Lower shell under the electronics of a spraying drone; 400 a year, little money for tools. Millimetres: x right as seen from the nose, y to the tail, z from the ground.

- Meets the upper cover at z = 668. Right half of the rim, mirrored: (0,-260) (34,-255) (61,-234) (73,-193) (98,-170) (127,-153) (157,-128) (163,-84) (151,-42) (146,0) (151,42) (163,84) (157,128) (127,153) (98,170) (76,194) (66,236) (38,258) (0,262). The cover's skirt hangs 5 mm lower, outside.
- Hangs from four M3 spacers ending at z = 645, 32 mm from the centre on both axes.
- Six arms, every 60 degrees from +x, axes at z = 684, in rubber collars 42 mm across.
- Two 12 mm lamps at (±39,-238,657), aimed 30 degrees forward and 11 outward from straight down.
- Cable grommet for a 30 mm hole at (-42,188).
- Sun, spray, hosing; water must not stay inside, and the electronics need air.

ASA stands sunlight without paint, and vacuum forming needs only one cheap tool, which suits 400 a year. The process wants an open, shallow shape. The tray is 24 mm deep, and its walls slope in from the rim to the floor, so it leaves the tool freely.

The wall is 1.4 mm. The floor's inner face lies at z = 645, on the four spacers, with 3.4 mm screw holes. The rim is trimmed at z = 667.5, half a millimetre short of the seam, so that cover and tray don't fight over height.

Each arm's collar dips below the rim, so a notch of 42.5 mm diameter is routed there, 4.75 mm deep. Everything else is cut in the floor from one side: two air openings of 38 x 36 mm near the nose, three slots toward the tail, the grommet's hole, and four 4 mm drains. Only the lamp holes are drilled at an angle.

The model, in FreeCAD:

```python
"""Tray."""

import FreeCAD as App
import Part
from FreeCAD import Vector
from math import cos, radians, sin

X = Vector(1, 0, 0)
Y = Vector(0, 1, 0)
Z = Vector(0, 0, 1)
CLEAR = {3: 3.4, 4: 4.5, 5: 5.5}
ARM_Z = 684
ARMS = range(6)
TRAY_SCREWS = [(32, 0), (0, 32), (-32, 0), (0, -32)]
COLLAR_NECK = 42
COLLAR_R = (150, 200, 200)                      # from the centre to the back of the rubber collar's flange, outside the shell: on the arm along +x and on the next two
SHELL_WALL = 1.4
SEAM_Z, SEAM_GAP, TRAY_Z = 668, 0.5, 643.6
NOTCH_D, NOTCH_DEPTH = COLLAR_NECK + 0.5, 16
VENT_X, VENT_Y, VENT_SIZE = 25, -166, (38, 36)
DRAIN_D, DRAINS = 4, [(x, y) for x in (-35, 35) for y in (-87, 87)]
TRAY_SLOTS = [((0, 234), (60, 10)), ((112, 90), (22, 12)), ((-112, 90), (22, 12))]
GROMMET_AT, GROMMET_D = (-42, 188), 30
LAMP_AT, LAMP_D, LAMP_TILT = (39, -238, 657), 12, (30, 11)  # forward and outward
SHELL = [
    ((0, -260), (0, -196)),
    ((34, -255), (30, -195)),
    ((61, -234), (54, -188)),
    ((73, -193), (68, -176)),
    ((98, -170), (91, -158)),
    ((127, -153), (118, -143)),
    ((157, -128), (146, -122)),
    ((163, -84), (152, -82)),
    ((151, -42), (141, -42)),
    ((146, 0), (136, 0)),
    ((151, 42), (141, 42)),
    ((163, 84), (152, 82)),
    ((157, 128), (146, 122)),
    ((127, 153), (118, 143)),
    ((98, 170), (91, 160)),
    ((76, 194), (70, 186)),
    ((66, 236), (58, 226)),
    ((38, 258), (32, 246)),
    ((0, 262), (0, 250)),
]

LAMP_NORMAL = (App.Rotation(X, -LAMP_TILT[0]) * App.Rotation(Y, -LAMP_TILT[1])).multVec(Vector(0, 0, -1))


def mirrored(v, sx, sy):
    return Vector(v.x * sx, v.y * sy, v.z)


LAMPS = [(mirrored(Vector(*LAMP_AT), side, 1), mirrored(LAMP_NORMAL, side, 1)) for side in (1, -1)]


def shell_body(inset, past=0):
    """The body of the tray, inset from its outer face, and running on beyond the seam by past."""
    rows = SHELL + [tuple((-x, y) for x, y in row) for row in SHELL[-2:0:-1]]
    steps = 6

    def spot(row, t):
        seam, floor = row
        a = Vector(*seam, SEAM_Z)
        d = Vector(*floor, TRAY_Z)
        run, rise = Vector(d.x - a.x, d.y - a.y, 0), Vector(0, 0, d.z - a.z)
        b, c = a + run * 0.2 + rise * 0.4, a + run * 0.45 + rise * 0.85
        return a * (1 - t) ** 3 + b * (3 * t * (1 - t) ** 2) + c * (3 * t * t * (1 - t)) + d * t ** 3

    def outline(points):
        curve = Part.BSplineCurve()
        curve.interpolate(Points=points, PeriodicFlag=True, Parameters=[float(i) for i in range(len(points) + 1)])
        return curve.toShape()

    sections = []
    for step in range(steps + 1):
        outer, points = outline([spot(row, step / steps) for row in rows]), []
        for i, row in enumerate(rows):
            p = spot(row, step / steps)
            up = (spot(row, step / steps + 0.001) - p).normalize()
            inward = outer.tangentAt(float(i)).cross(up).normalize()
            q = p + inward * inset
            if step == 0:
                q += up * ((SEAM_Z + past - q.z) / up.z)
            if step == steps:
                q += Z * (inset * (1 - inward.z))
            points.append(q)
        sections.append(Part.Wire([outline(points)]))
    return Part.makeLoft(sections, True, False, False, 8)


def notch(k):
    """The way of arm k and its collar through the shell's wall."""
    way = Vector(cos(radians(60 * k)), sin(radians(60 * k)), 0)
    start = Z * ARM_Z + way * (COLLAR_R[k % 3] + 4 - NOTCH_DEPTH)
    return Part.makeCylinder(NOTCH_D / 2, NOTCH_DEPTH, start, way)


def tray_windows():
    windows = []
    for (x, y), (length, width) in [((side * VENT_X, VENT_Y), VENT_SIZE) for side in (-1, 1)] + TRAY_SLOTS:
        box = Part.makeBox(length, width, 4, Vector(x - length / 2, y - width / 2, TRAY_Z - 1))
        windows.append(box.makeFillet(3.5, [e for e in box.Edges if e.BoundBox.ZLength > 3]))
    windows.append(Part.makeCylinder(GROMMET_D / 2, 4, Vector(*GROMMET_AT, TRAY_Z - 1)))
    return windows


tray = shell_body(0).cut(shell_body(SHELL_WALL, 1))
tray = tray.common(Part.makeBox(600, 800, 100, Vector(-300, -400, SEAM_Z - SEAM_GAP - 100)))

cuts = [notch(k) for k in ARMS] + tray_windows()
for places, d in ((TRAY_SCREWS, CLEAR[3]), (DRAINS, DRAIN_D)):
    for x, y in places:
        cuts.append(Part.makeCylinder(d / 2, 4, Vector(x, y, TRAY_Z - 1)))
for at, normal in LAMPS:
    cuts.append(Part.makeCylinder(LAMP_D / 2, 14, at + normal * 6, normal * -1))
for tool in cuts:
    tray = tray.cut(tool)

result = tray
Part.show(result)
```
